This handle holds both jaws of a 3-inch pipe wrench and takes the hand. Origin: rear of the head, on the beam's centre line; x tailward, y toward the sliding jaw.

Sliding jaw: shank 31x16 mm, axis through (1.4, 43), falling 4° tailward; rocks 2° back, 5° on.

Its thumb-turned nut, 42 mm across, 26 long, pushes the head forward with 31 kN, touching 12.5 mm below the axis at rest, 3.8 mm when rocked on.

Fixed jaw: seat from (-66, -26), leaning 7.5° forward, 31 kN. In seat axes (depth, length): tongue 9.9 wide, 12 deep, end arc R19.95 about (-6.5, 13); 5 mm pin at (6, 14.5).

Springs: 10 mm coil, 3 mm above the shank on a button 13 mm across, 26 mm ahead of the nut, 11 long; strip clipped below, bends 60 mm apart.

Hand: 900 N at x=340. Soft 2.5 mm cover from x=147.

Outdoors; 20,000 yearly.

The head needs a long flat-sided passage, which is dear to machine, so I cast the handle in ductile iron, parted on its middle plane. One sand core forms the passage, the coil's pocket and the gap between the lugs behind the nut; the mould itself forms the gap for the nut. The passage is 17.5 mm wide, 0.75 mm clear each side of the shank, which suits a cored surface and grit.

The nut's contact must climb about 8.7 mm in 5 degrees, so I mill a crown of 100 mm radius on both cheeks. Seat, slot and pin hole are cut in the same set-up. The slot is 10 mm wide and ends in a 20 mm arc that takes the jaw's thrust.

The rim at the nut is 36 mm thick, which leaves the 42 mm nut proud for the thumb. Behind it runs an I-beam with a 5 mm web. It steps down under the cover, where 900 N × 187 mm over 1.85 cm³ gives 90 MPa. The finish is powder coat, kept off the crown, seat, slot and pin hole.

CAD program (FreeCAD, mm):

```python
"""Handle."""

import FreeCAD as App
import Part
from FreeCAD import Vector
from math import acos, atan2, cos, hypot, pi, radians, sin, tan

CAST_DRAFT = 1.5
CORE_DRAFT = 1
TAIL_X, TAIL_R, WAIST_X, WAIST_H = 384.5, 16, 265, 14
NUT_GAP, NUT_FLOOR, LUG_TOP, BROW, CROWN, NAPE = 30, 19, 42.5, 63, (-34, 81.5), (-67, 67)
HOUSING_T, RIM_T, BEAM_T, CORE_T, TAIL_T, WEB_T = 28, 36, 19.5, 16, 13, 5  # thicknesses
CROWN_R, EDGE_R, RECESS_R, WEB_R, FACE_STOCK = 7, 2.5, 2, 4, 2.5
GRIP_X, GRIP_WALL, STEP_X, BEAM_H, CORE_H = 147, 2.5, 153, 16.5, 14.7
TAIL_A = pi - atan2(WAIST_H, TAIL_X - WAIST_X) - acos(TAIL_R / hypot(TAIL_X - WAIST_X, WAIST_H))  # where the round end begins
TAIL = [(WAIST_X, -WAIST_H, 2000), (TAIL_X + TAIL_R * cos(TAIL_A), -TAIL_R * sin(TAIL_A), 0), (TAIL_X + TAIL_R, 0),
        (TAIL_X + TAIL_R * cos(TAIL_A), TAIL_R * sin(TAIL_A), 0), (WAIST_X, WAIST_H, 2000)]
# the side view, with the housing's flanks running on above the crown
SIDE = [(-67.5, -26.4, 0), (-42, -22.8, 100), (14, -20, 500), (66, -18.4, 500), (GRIP_X + 1, -BEAM_H, 6), (STEP_X, -CORE_H, 6), *TAIL,
        (STEP_X, CORE_H, 6), (GRIP_X + 1, BEAM_H, 6), (100, BEAM_H, 500), (56, 18, 18), (39, LUG_TOP, 6), (NUT_GAP, LUG_TOP, 3),
        (NUT_GAP, NUT_FLOOR, 1.5), (-2.5, NUT_FLOOR, 1.5), (FACE_STOCK, 31.5, 10), (FACE_STOCK, 100, 0), (-61.375, 100, 0),
        (-74.5, 23, 20)]
TAIL_PLAN = [(STEP_X, CORE_T / 2, 6), (410, TAIL_T / 2, 0)]
PLAN = [(-80, HOUSING_T / 2, 0), (-16, HOUSING_T / 2, 10), (-7, RIM_T / 2, 9), (34, RIM_T / 2, 60),
        (115, BEAM_T / 2, 400), (GRIP_X + 1, BEAM_T / 2, 6), *TAIL_PLAN]
RECESS_X, WEB_X, RECESS_H, WEB_H = -53, -17.5, 30, 14.5  # where rim and floor of the recess begin, and their heights
HANG_X, HANG_L, HANG_H, HANG_DRAFT = 372, 33, 13, 15  # two bare lands in the slot centre the tail in the grip's mould
THREAD_D = 31
NUT_AT, TILT = (1.4, 43), 4  # the middle of the nut's front face, and the shank's slant, at rest
SHANK_T = 16
SEAT_AT, SEAT_ANGLE = (-66, -26), 7.5
SLOT_END, SLOT_R, SLOT_W = (-6.5, 13), 20, 10  # the slot ends in an arc about SLOT_END, which takes the heel's thrust
PIN_AT = (6, 14.5)
SPRING_PIN_D = 5  # ISO 8752; nominal diameter: that of the drilled hole
NUT_D = 42
ROCK_BACK, ROCK_ON = 2, 5
ROCKER_R, ROCKER_DROP, ROCKER_CORNER = 100, 12.5, 7.14  # the crown's radius, its contact at rest below the axis, the cutter's run-out
ROCKER_GAP = ROCKER_R * radians(ROCK_BACK) * radians(ROCK_ON) / 2  # the nut's lift at rest, if it touches at both ends of the swing
PIVOT_DROP = ROCKER_DROP - ROCKER_R * radians(ROCK_ON - ROCK_BACK) / 2
LEAF_T = 0.91
LEAF_R = 3.7
LEAF_X, LEAF_SPAN = -6, 60  # the strip's rear bend, along the shank from the nut's front face, and from there to the front bend
LEAF_LEG = 4
LEAF_HOOK = 10
COIL_X = -26
COIL_D = 10
COIL_FITTED = 11
COIL_PINCH = 0.2  # the pocket's floor is so much narrower than the coil, which stays there when the hook is out
BUTTON_H = 3
PASSAGE_W, CORE_R, POCKET_TAPER, PRINT_X, LUG_END = SHANK_T + 1.5, 2, 8, -100, 64
LIP_X, NICHE_X, NICHE_H, ROOF_PLAY = -65, (COIL_X - 11, COIL_X + 9), 4.5, 0.8  # the roof from its lip to the button's niche stops the back swing
TROUGH_Y, FLOOR_DROP = 16.5, 0.28  # the trough clears the nut; the leaf's edges stand on the floor's corner radii


def frame(x, y, angle=0):
    """A placement at (x, y), turned by angle about Z."""
    return App.Placement(Vector(x, y, 0), App.Rotation(Vector(0, 0, 1), angle))


SEAT = frame(*SEAT_AT, SEAT_ANGLE)
REST = frame(*NUT_AT, -TILT)
ROCKER = REST * frame(-ROCKER_R - ROCKER_GAP, -ROCKER_DROP)
FLOOR = REST * frame(LEAF_X, -THREAD_D / 2 - LEAF_T - LEAF_R, ROCK_ON)


def placed(shape, placement):
    """The shape, moved by placement."""
    shape.Placement = placement * shape.Placement
    return shape


def neighbours(points):
    """Each point between the one before and the one after it."""
    return zip(points[-1:] + points[:-1], points, points[1:] + points[:1])


def outline(points, z=0):
    """A wire through points: (x, y, r) is a corner rounded by r, (x, y) lies on an arc between its neighbours."""
    corners = []
    for a, b, c in neighbours(points):
        before, here, after = [Vector(p[0], p[1], z) for p in (a, b, c)]
        if len(b) == 2:
            corners.append((before, here, after))
        elif b[2]:
            r = b[2]
            u, v = (before - here).normalize(), (after - here).normalize()
            half_angle = u.getAngle(v) / 2
            reach = r / tan(half_angle)
            middle = here + (u + v).normalize() * (r / sin(half_angle) - r)
            corners.append((here + u * reach, middle, here + v * reach))
        elif len(a) == 3 and len(c) == 3:
            corners.append((here,))
    edges = []
    for corner, following in zip(corners, corners[1:] + corners[:1]):
        if len(corner) == 3:
            edges.append(Part.Arc(*corner).toShape())
        if (following[0] - corner[-1]).Length > 1e-6:
            edges.append(Part.LineSegment(corner[-1], following[0]).toShape())
    return Part.Wire(edges)


def inset(points, d):
    """The points of a counterclockwise outline, moved inwards by d; its arcs run on smoothly into their neighbours."""
    moved = []
    for a, b, c in neighbours(points):
        u = Vector(b[0] - a[0], b[1] - a[1], 0)
        v = Vector(c[0] - b[0], c[1] - b[1], 0)
        if len(b) == 2:
            u = v = Vector(c[0] - a[0], c[1] - a[1], 0)
        elif len(a) == 2:
            u = v
        elif len(c) == 2:
            v = u
        u.normalize()
        v.normalize()
        k = d / (1 + u.dot(v))
        x, y = b[0] - (u.y + v.y) * k, b[1] + (u.x + v.x) * k
        if len(b) == 2:
            moved.append((x, y))
        elif u.x * v.y - u.y * v.x < 0:
            moved.append((x, y, b[2] + d))
        else:
            moved.append((x, y, max(b[2] - d, 0)))
    return moved


def drafted(points, height, draft):
    """A solid on a counterclockwise outline, narrowing upwards by the draft angle."""
    top = inset(points, height * tan(radians(draft)))
    return Part.makeLoft([outline(points), outline(top, height)], True, True)


def slab(points, reach):
    """A straight solid on an outline, reaching equally far to both sides of it."""
    return Part.Face(outline(points, -reach)).extrude(Vector(0, 0, 2 * reach))


def oblong(x0, x1, height, z=0):
    """A round-ended wire from x0 to x1, at height z."""
    r = height / 2
    return outline([(x0 + r, r, 0), (x1 - r, r, 0), (x1, 0), (x1 - r, -r, 0), (x0 + r, -r, 0), (x0, 0)], z)


def midpoint(edge):
    """The point halfway along an edge."""
    return edge.valueAt(edge.getParameterByLength(edge.Length / 2))


def creases(part, above=0.01):
    """The sharp edges of a half whose middles lie higher than above."""
    def sharp(edge):
        middle = midpoint(edge)
        if middle.z <= above:
            return False
        normals = [face.normalAt(*face.Surface.parameter(middle))
                   for face in part.Faces if any(edge.isSame(e) for e in face.Edges)]
        return normals[0].getAngle(normals[-1]) > radians(10)

    return [edge for edge in part.Edges if not edge.Degenerated and sharp(edge)]


def handle_casting():
    """The outside of the casting, with stock on the heel seat and on the face for the nut."""
    plan = Part.Face(outline([*PLAN, (PLAN[-1][0], -1, 0), (PLAN[0][0], -1, 0)])).extrude(Vector(0, 0, 200))
    plan = placed(plan, App.Placement(Vector(0, 100, 0), App.Rotation(Vector(1, 0, 0), 90)))
    end, slope = HANG_X + HANG_L / 2 + 4.5, (RECESS_H - WEB_H) / 2

    # all that lies above the crown
    arc = Part.Circle(Vector(FACE_STOCK, BROW, 0), Vector(*CROWN, 0), Vector(*NAPE, 0))
    dome = Part.makeCone(arc.Radius, arc.Radius - RIM_T * tan(radians(CAST_DRAFT)), RIM_T, arc.Center)
    above_crown = Part.makeBox(100, 100, RIM_T, Vector(-90, 50, 0)).cut(dome)

    half = drafted(SIDE, RIM_T, CAST_DRAFT).cut(above_crown)
    half = half.common(plan)
    half = half.makeFillet(CROWN_R, [e for e in creases(half, HOUSING_T / 2 - 1) if midpoint(e).y > BROW])
    half = half.makeFillet(EDGE_R, creases(half))

    half = half.cut(Part.makeLoft([oblong(WEB_X, end, WEB_H, WEB_T / 2),
                                   oblong(RECESS_X, end + slope, RECESS_H, RIM_T / 2 + 0.5)], True, True))
    half = half.makeFillet(RECESS_R, creases(half, WEB_T / 2 + 1))
    half = half.makeFillet(WEB_R, creases(half))

    flare = RIM_T * tan(radians(HANG_DRAFT))
    x0, x1 = HANG_X - HANG_L / 2, HANG_X + HANG_L / 2
    half = half.cut(Part.makeLoft([oblong(x0, x1, HANG_H),
                                   oblong(x0 - flare, x1 + flare, HANG_H + 2 * flare, RIM_T)], True, True))
    land_r = HANG_H / 2 + GRIP_WALL
    for x in (x0 + HANG_H / 2, x1 - HANG_H / 2):
        half = half.cut(Part.makeCone(land_r, land_r + flare, RIM_T, Vector(x, 0, 0)))
    return half.fuse(half.mirror(Vector(0, 0, 0), Vector(0, 0, 1)))


def bow(r):
    """The side view of the floor, at r from the centres of its bends."""
    depth = 4 * LEAF_LEG
    lean = depth * tan(radians(LEAF_HOOK))
    return inset([(0, 0, 0), (-LEAF_SPAN, 0, 0), (lean - LEAF_SPAN, -depth, 0), (-lean, -depth, 0)], -r)


def moved_points(points, placement):
    """The points of an outline, moved by placement."""
    moved = []
    for x, y, r in points:
        p = placement.multVec(Vector(x, y, 0))
        moved.append((p.x, p.y, r))
    return moved


def trough_point(a, b):
    """The corner where the line from a to b meets the trough."""
    return a[0] + (b[0] - a[0]) * (TROUGH_Y - a[1]) / (b[1] - a[1]), TROUGH_Y, 0


def handle_core():
    """The sand core: passage, floor, trough, gap between the lugs and spring pocket, with a print at each end."""
    back = REST * frame(0, -PIVOT_DROP, -ROCK_BACK) * frame(0, PIVOT_DROP + THREAD_D / 2)
    roof = [(LUG_END, ROOF_PLAY, 0), (NICHE_X[1], ROOF_PLAY, 1), (NICHE_X[1], NICHE_H, 2.5), (NICHE_X[0], NICHE_H, 2.5), (NICHE_X[0], 0, 1),
            (LIP_X, 0, 2), (LIP_X, 10, 2.5), (PRINT_X, 10, 0)]
    roof = moved_points(roof, back)
    front, rear, rear_foot, front_foot = moved_points(bow(LEAF_R - FLOOR_DROP), FLOOR)
    side = [(PRINT_X, TROUGH_Y, 0), trough_point(rear, rear_foot), rear, front, trough_point(front, front_foot),
            (NUT_GAP, TROUGH_Y, 50), (LUG_END, NUT_FLOOR, 0), *roof]

    pocket_r = (COIL_D - COIL_PINCH) / 2
    pocket = Part.makeCone(pocket_r, pocket_r + COIL_FITTED * tan(radians(POCKET_TAPER)), COIL_FITTED,
                           Vector(COIL_X, THREAD_D / 2 + BUTTON_H + COIL_FITTED, 0), Vector(0, -1, 0))
    half = drafted(side, PASSAGE_W / 2, CORE_DRAFT)
    top = max(half.Faces, key=lambda face: face.CenterOfMass.z)
    half = half.makeFillet(CORE_R, top.Edges)
    return half.fuse(half.mirror(Vector(0, 0, 0), Vector(0, 0, 1))).fuse(placed(pocket, REST))


def polar(r, angle, along=0):
    """The point at radius r and angle, shifted along the tangent there."""
    a = radians(angle)
    return r * cos(a) - along * sin(a), r * sin(a) + along * cos(a)


# the stock on the heel seat
seat_stock = placed(Part.makeBox(100, 400, 2 * RIM_T, Vector(-100, -200, -RIM_T)), SEAT)

# the cutter's path runs along the crown and straight on
path_r, far_r = ROCKER_R + ROCKER_CORNER, ROCKER_R + 2 * ROCKER_CORNER
mid_angle = (ROCK_ON - ROCK_BACK) / 2
rocker = placed(slab([
    (*polar(ROCKER_R, -ROCK_BACK), 0),
    polar(ROCKER_R, mid_angle),
    (*polar(ROCKER_R, ROCK_ON), 0),
    (*polar(ROCKER_R, ROCK_ON, NUT_D), 0),
    polar(path_r, ROCK_ON, NUT_D + ROCKER_CORNER),
    (*polar(far_r, ROCK_ON, NUT_D), 0),
    (*polar(far_r, ROCK_ON), 0),
    polar(far_r, mid_angle),
    (*polar(far_r, -ROCK_BACK), 0),
    polar(path_r, -ROCK_BACK, -ROCKER_CORNER),
], RIM_T), ROCKER)

# the heel's slot runs out at the mouth and ends in an arc of radius SLOT_R
slot_x, slot_y = SLOT_END
slot = placed(slab([
    (slot_x - SLOT_R, -SLOT_R, 0),
    (slot_x + SLOT_R, -SLOT_R, 0),
    (slot_x + SLOT_R, slot_y, 0),
    (slot_x, slot_y + SLOT_R),
    (slot_x - SLOT_R, slot_y, 0),
], SLOT_W / 2), SEAT)
pin_hole = placed(Part.makeCylinder(SPRING_PIN_D / 2, 2 * RIM_T, Vector(*PIN_AT, -RIM_T)), SEAT)

handle = (
    handle_casting()
    .cut(handle_core())
    .cut(seat_stock)
    .cut(rocker)
    .cut(slot)
    .cut(pin_hole)
)

result = handle
Part.show(result)
```
